- In each of two hollow robot joints, a thin cable tube is held at one end only. This part steadies its free end and keeps the cables off its edge.
- Datum: the rear face of a ring encoder, 56 mm outside. Two M3 screws on a 48 mm circle pass through the encoder and can hold this part too.
- The steel tube is 19.05 mm outside and 18.05 mm inside, and ends 9 mm behind the datum. It turns up to 155° each way, slowly.
- A motor shaft, 24 mm across, with a 20.5 mm bore round the tube, ends level with the datum. It carries a 34 mm encoder ring, which ends 1 mm inside the encoder's 35 mm bore. Both spin at up to 5,000 rpm. Nothing may touch them.
- The encoder's 4 mm lead leaves 23 mm off centre, at 90° to the screws.
- In one joint, a rubber cable anchor, 22.4 mm across before it is pressed in and 12 mm long, must sit behind the tube. In the other the cables pass freely.
- 50 a year.

A steel tube that turns slowly beside an encoder calls for a plain plastic bearing that needs no oil. Acetal slides dry on stainless or plain steel and turns cleanly, and 50 a year suits a lathe.

- The bush is 19.25 mm, 0.2 mm over the tube, with a 1 mm bevel at its mouth that leads the tube in.
- Behind it the throat narrows to 17.6 mm. That is less than the tube's 18.05 mm bore, so the cables rub on acetal and never on the cut edge. The tube stops 1 mm short of the step. Where the cables pass freely they twist against the throat's two edges, and square ones would chafe them, so both are rounded to 0.5 mm.
- A recess 36 mm wide and 1.5 mm deep keeps the face off the spinning shaft and encoder ring.
- The 56 mm flange, 7 mm thick, matches the encoder and shares its two screws. A 6 mm hole lets the lead out.
- The far end has a seat of 22 mm, 12 mm deep, for the rubber anchor, which it squeezes by 0.4 mm to hold it. Both joints get it, so one part serves both.

CAD program (build123d, mm):

```python
"""Tube guide. Plain bearing for the free end of a cable tube; its throat covers the tube's edge. In one joint its mouth holds the rubber cable anchor; in the other the cables run through it freely."""

import math
from collections import namedtuple
from build123d import *

Z = Vector(0, 0, 1)
PITCH = {3: 0.5, 4: 0.7, 5: 0.8, 6: 1, 8: 1.25, 10: 1.5, 16: 2}  # ISO metric coarse
CLEAR = {3: 3.4, 4: 4.5, 5: 5.5, 6: 6.6, 8: 9, 10: 11}
TUBE_D = 19.05
ENCODER_PCD = 48
Holes = namedtuple("Holes", "at way d depth kind blind sink", defaults=("drill", False, 0))  # kind: drill, tap or ream


def polar(r, angle, x=0):
    return (x + r * math.cos(math.radians(angle)), r * math.sin(math.radians(angle)))


def circle(pcd, count, start=0, x=0):
    return [polar(pcd / 2, start + 360 * k / count, x) for k in range(count)]


def level(points, z):
    return [(*p, z) for p in points]


def drill(*tables):
    """Cuts rows of holes from the part being built. A blind thread has three pitches of core hole under it."""
    tools = []
    for h in tables:
        for p in h.at:
            plane = Plane(origin=p, z_dir=h.way)
            tools.append(Solid.make_cylinder(h.d / 2, h.depth, plane))
            if h.kind == "tap" and h.blind:
                tools.append(Solid.make_cylinder((h.d - PITCH[h.d]) / 2, h.depth + 3 * PITCH[h.d], plane))
            if h.kind != "tap" and h.blind:
                tools.append(Solid.make_cone(h.d / 2, 0, 0.3 * h.d, plane.offset(h.depth)))
            if h.sink:
                tools.append(Solid.make_cone(h.sink / 2, h.d / 2, (h.sink - h.d) / 2, plane))
    if tools:
        add(tools, mode=Mode.SUBTRACT)


def outline(points, radius=0):
    """A polygon with rounded corners."""
    area = sum(a[0] * b[1] - a[1] * b[0] for a, b in zip(points, [*points[1:], points[0]]))
    with BuildSketch() as sketch:
        Polygon(*(points if area > 0 else points[::-1]), align=None)
        if radius:
            fillet(sketch.vertices(), radius)
    return sketch.sketch


def turned(profile, *holes):
    """A profile of (radius, height) revolved about z."""
    with BuildPart() as part:
        revolve(Plane.XZ * outline(profile), Axis.Z)
        drill(*holes)
    return part.part


def through(points, d, t, kind="drill"):
    """Holes through a plate that lies on z = 0."""
    return Holes(level(points, t), -Z, d, t, kind)


ENCODER_LEAD = (-23, 0)
GUIDE_FLANGE, GUIDE_BUSH, GUIDE_H, GUIDE_D, THROAT, ANCHOR = 7, 10, 24, 30, 17.6, (22, 12)
ENCODER_SCREWS = circle(ENCODER_PCD, 2, 90)
BUSH_R = (TUBE_D + 0.2) / 2
THROAT_ROUND = 0.5  # on both edges of the throat, where the cables twist
TUBE_GUIDE_PROFILES = {  # from the encoder's back
    "outside": [(28, 0), (28, GUIDE_FLANGE), (GUIDE_D / 2, GUIDE_FLANGE), (GUIDE_D / 2, GUIDE_H)],
    "anchor": [(ANCHOR[0] / 2 + 0.5, GUIDE_H), (ANCHOR[0] / 2, GUIDE_H - 0.5), (ANCHOR[0] / 2, GUIDE_H - ANCHOR[1]), (THROAT / 2, GUIDE_H - ANCHOR[1])],
    "bush": [(THROAT / 2, GUIDE_BUSH), (BUSH_R, GUIDE_BUSH), (BUSH_R, 2.5), (BUSH_R + 1, 1.5), (18, 1.5), (18, 0)],
}
TUBE_GUIDE_HOLES = [through(ENCODER_SCREWS, CLEAR[3], GUIDE_FLANGE), through([ENCODER_LEAD], 6, GUIDE_FLANGE)]

with BuildPart() as guide:
    add(turned(sum(TUBE_GUIDE_PROFILES.values(), []), *TUBE_GUIDE_HOLES))
    fillet([e for e in guide.edges().filter_by(GeomType.CIRCLE) if abs(e.radius - THROAT / 2) < 0.01], THROAT_ROUND)

result = guide.part
```
